Above the hips of our walking exoskeleton, something light should reach round the wearer's waist from behind and keep him from settling to one side. It is a guide only; belts and cuffs take the drive's forces.

It mounts on the flat rear face of the back shell, a 3 mm wall. In the trunk's frame that face lies 165 mm behind the hip axis. Three 4.2 mm rivet holes are there, 176 mm above the axis: one in the middle and one 80 mm to each side.

Waists are up to 320 mm wide, and the sides should be held to just ahead of the hip axis. While the wearer gets in, a helper may bend either side outward by 40 mm, again and again. A waist wing on each hip stands outside the sides, its inner face 200 mm from the middle, or 180 mm with the hips set narrowest. The hips also slide back by up to 45 mm from where the axis is taken here; the wing's top edge then rises from 160 mm above the axis, 23 mm behind that place, to 173 mm, 22 mm ahead of it. 50 a year.

Bending 40 mm without damage asks for a thin, springy strip, not a stiff frame. I make it a U of PA12, 3 mm thick and 28 mm high, with 332 mm between its arms.

The arms run forward to 22 mm ahead of the hip axis. Each has 137 mm of straight before a 50 mm inner radius. Even if only that straight part bent, 40 mm at the tip would give about 16 MPa; the corner shares the bending, so the real figure is lower. A sharp corner would gather the strain there.

Arms of full height to their ends, even with corners rounded by 6 mm, would miss the 40 mm once the hips are set more than about 13 mm back: their lower edge, 162 mm above the axis, would meet the waist wing after 31 mm, or after only 11 mm with the hips at their narrowest. So the lower 14 mm of each arm is cut away over its front 45 mm, and the arm passes over the wing with at least 3 mm to spare. Both corners of the step are rounded by 6 mm. The step is a third of the way from the tip to the corner of the U, so the half height left there takes only about two thirds of the stress at that corner.

The back of the U lies flat on the shell and takes the three rivets, with 6 mm of grip in all. The free ends, 14 mm high, are rounded by 6 mm, as they lie against clothing.

Nylon powder printing makes the U in its final shape, with no forming tool. It is dyed black.

The part in CadQuery (millimetres):

```python
"""Lumbar brace. X runs backward from the hip axis, Y across from the robot's middle, Z up from the rivets' line, 176 mm above the axis."""

import cadquery as cq

RIVET_HOLE = 4.2
BACK = [(162, 160, 0), (162, 400, 300), (122, 562, 0)]
SHELL_T = 3
LUMBAR_W = 28
LUMBAR_FRONT = -22
LUMBAR_HALF = 166
LUMBAR_RIVETS = (-80, 0, 80)
LUMBAR_STEP = (45, 14)  # length and height cut away under each arm's end, which passes over the waist wing


def slab(back, half, bend):
    """A block from the arms' tips to the back, with its two back corners rounded."""
    return (
        cq.Workplane("XY", origin=(LUMBAR_FRONT, 0, 0))
        .box(back - LUMBAR_FRONT, 2 * half, LUMBAR_W, centered=(False, True, True))
        .edges("|Z and >X")
        .fillet(bend)
    )


SHELL_BACK = BACK[0][0] + SHELL_T

wall = slab(SHELL_BACK + SHELL_T, LUMBAR_HALF + SHELL_T, 50 + SHELL_T).cut(slab(SHELL_BACK, LUMBAR_HALF, 50))
wall = wall.cut(
    cq.Workplane("XY", origin=(LUMBAR_FRONT, 0, -LUMBAR_W / 2))
    .box(2 * LUMBAR_STEP[0], 3 * LUMBAR_HALF, 2 * LUMBAR_STEP[1])
)
wall = (
    wall.edges("|Y")
    .filter(lambda e: e.Center().x < LUMBAR_FRONT + LUMBAR_STEP[0] + 1)  # at the tips and at the steps
    .fillet(6)
)
rivets = (
    cq.Workplane("YZ", origin=(SHELL_BACK - 1, 0, 0))
    .pushPoints([(y, 0) for y in LUMBAR_RIVETS])
    .circle(RIVET_HOLE / 2)
    .extrude(SHELL_T + 2)
)

result = wall.cut(rivets)
```
